Box beams join the two halves of a drone's frame. Each is held down by M8 screws that pass right through it, and tightening them must not crush the box. Design the part that prevents this.

Heights are from the beam's underside:
- The box is 35 mm high with 4 mm walls.
- Lower wall: 9 mm hole. Upper wall: 13.5 mm hole on the same axis, through which the part goes in.
- A 16 mm washer lies on top at 35 mm, under the screw head.
- Below the beam, a solid column of the frame takes the load.
- Screw tension up to 10 kN.
- Eight in each aircraft, 32,000 a year.

The screw's tension should go straight from washer to frame column without bending the box's roof. A plain sleeve standing on the lower wall does that.

It is 31 mm long, from the lower wall's inner face at 4 mm up to the top at 35 mm, so the washer meets it level with the beam. Too short, and the roof would bend before the sleeve took load. The 13 mm outside drops through the 13.5 mm hole but can't pass the 9 mm one. An 8.5 mm bore clears the screw.

The section is 76 mm², so 10 kN gives 132 MPa; on the ring around the lower hole it is about 145 MPa. 6061-T6 carries both. It is turned and drilled from bar, then faced, because length is the dimension that matters.

The model, in build123d:

```python
"""Beam sleeve."""

import math
from build123d import *

BEAM = 35
BEAM_WALL = 4
SLEEVE_D = 13


def rect(x0, x1, y0, y1):
    return [(x0, y0), (x1, y0), (x1, y1), (x0, y1)]


def rounded(points, radii, closed=True):
    """Lines through the points, with an arc of its radius at each corner."""
    points, corners = [Vector(p) for p in points], []
    for a, b, c, r in zip(points[-1:] + points, points, points[1:] + points[:1], radii):
        u, v = (a - b).normalized(), (c - b).normalized()
        half = math.radians(u.get_angle(v)) / 2
        corners.append((b + u * (r / math.tan(half)), b + (u + v).normalized() * (r / math.sin(half) - r), b + v * (r / math.tan(half))) if r else (b,))
    edges = []
    for k, corner in enumerate(corners if closed else corners[:-1]):
        if len(corner) > 1:
            edges.append(Edge.make_three_point_arc(*corner))
        onward = corners[(k + 1) % len(corners)][0]
        if (onward - corner[-1]).length > 1e-6:
            edges.append(Edge.make_line(corner[-1], onward))
    return Wire(edges)


def outline(points, r=0, holes=()):
    """A flat face; a third number in a point is that corner's own radius."""
    wire = lambda loop: rounded([p[:2] for p in loop], [p[2] if len(p) > 2 else r for p in loop])
    return Face(wire(points), [wire(hole) for hole in holes])


def half_section(points):
    """The (radius, height) section of a round piece."""
    return Plane.XZ * outline(points)


def ring_section(bore, d, z0, z1, edge=0):
    r0, r1 = bore / 2, d / 2
    return half_section([(r0, z0), (r1 - edge, z0), (r1, z0 + edge), (r1, z1 - edge), (r1 - edge, z1), (r0, z1)] if edge else rect(r0, r1, z0, z1))


SLEEVE = (8.5, SLEEVE_D, BEAM - BEAM_WALL)


def make_ring(bore, d, length, edge=0):
    """A washer, bush, spacer or bearing ring that stands on z = 0."""
    with BuildPart() as ring:
        revolve(ring_section(bore, d, 0, length, edge), Axis.Z)
    return ring.part


result = make_ring(*SLEEVE)
```
